This hand-turned part locks a pipe cutter to its hose. Measured forward from the face where the halves meet, the hose half has a 42 mm neck from -12 to -6 mm and a 47 mm flange from there to 0. The cutter half has three lugs, 54 mm across with flats 23.4 mm from the axis, from 0 to 6 mm, then a 46.6 mm neck up to a shoulder at 13.2 mm. A sixth of a turn locks it. A slot in the flange guides a 4 mm pin on a 24.5 mm radius, and the cutter's neck has a hole for an M4 locking screw at 9.5 mm. Seen from the front and counted anticlockwise from the middle of a lug, the locked pin stands at 180 degrees, its slot runs on to 240, and the screw's hole is at 110. Pull and air pressure part the halves with about 700 N. Nothing may stand outside 60 mm diameter; grit and water are everywhere. 150 a year.

Grit would jam a thread, so the ring turns without one. At the rear a lip of 42.2 mm bore sits behind the hose's flange and makes the ring captive. At the front a three-sided window lets the lugs in, with 0.3 mm of play and 4.5 mm corners; after 60 degrees the metal between its corners stands behind them as three claws, 7 mm thick.

The room for the lugs is 54.8 mm wide, which leaves a wall of 2.6 mm under the 60 mm outside. Its 469 mm² carry 700 N at 1.5 MPa, so room decides the size, not strength.

I turn and knurl it from 303, which doesn't rust. The window and the reamed seat of the stop pin are cut in one set-up, and the jig finds the M4 hole from that seat. So the screw meets its hole only when the ring is on its stop.

The model, in CadQuery:

```python
"""Bayonet ring, drawn locked, with the middle of a lug at angle 0.

z runs forward from the ring's rear face, so the halves meet at z = 11.5.
The _AT values are stations that share one zero farther back on the hose; the halves meet at PLUG_AT.
"""

import math
import cadquery as cq

BODY_D = 60
RING_AT, RING_L, RING_LIP = 60.5, 24.5, 5.5
PLUG_AT = 72
SOCKET_NECK = 42
LUG_D, LUG_FLAT, LUG_L, LUG_TURN = 54, 23.4, 6, 60
LUG_PLAY = 0.3
LUG_CORNER = 4.5
RING_PLAY = 0.05
RING_PIN_D = 4
RING_PIN_R = 24.5
RING_PIN_ANGLE = 180
LOCK_AT = 81.5
LOCK_ANGLE = 110
LOCK_D, LOCK_L, LOCK_PITCH = 4, 6, 0.7
PIN_GRIP = 0.03  # of a dowel pin in its reamed hole


def polar(r, angle, z=0):
    return (r * math.cos(math.radians(angle)), r * math.sin(math.radians(angle)), z)


RING_CLAW_Z = PLUG_AT + LUG_L + RING_PLAY - RING_AT


def ring_window():
    """Three lugs: a disc with three flats."""
    height = RING_L - RING_CLAW_Z
    plane = cq.Workplane("XY", origin=(0, 0, RING_CLAW_Z))
    flats = plane.polygon(3, 4 * (LUG_FLAT + LUG_PLAY)).extrude(height).rotate((0, 0, 0), (0, 0, 1), LUG_TURN)
    return plane.circle(LUG_D / 2 + LUG_PLAY).extrude(height).intersect(flats).edges("|Z").fillet(LUG_CORNER)


body = BODY_D / 2
lip, room, neck = SOCKET_NECK / 2 + 0.1, LUG_D / 2 + LUG_PLAY + 0.1, LUG_FLAT
profile = [
    (lip + 0.3, 0),
    (body - 1, 0),
    (body, 1),
    (body, RING_L - 0.5),
    (body - 0.5, RING_L),
    (neck, RING_L),
    (neck, RING_CLAW_Z),
    (room, RING_CLAW_Z),
    (room, RING_LIP),
    (lip, RING_LIP),
    (lip, 0.3),
]
grip = cq.Workplane("XZ").polyline(profile).close().revolve(360, (0, 0), (0, 1))  # knurled outside

lock_plane = cq.Plane(origin=polar(body, LOCK_ANGLE, LOCK_AT - RING_AT), normal=polar(-1, LOCK_ANGLE))
lock_hole = cq.Workplane(lock_plane).circle(LOCK_D / 2).extrude(LOCK_L + 2 * LOCK_PITCH, both=True)

pin_hole = (
    cq.Workplane("XY", origin=polar(RING_PIN_R, RING_PIN_ANGLE, RING_LIP))
    .circle((RING_PIN_D - PIN_GRIP) / 2)
    .extrude(RING_LIP + 1, both=True)
)

result = grip.cut(ring_window()).cut(lock_hole).cut(pin_hole)
```
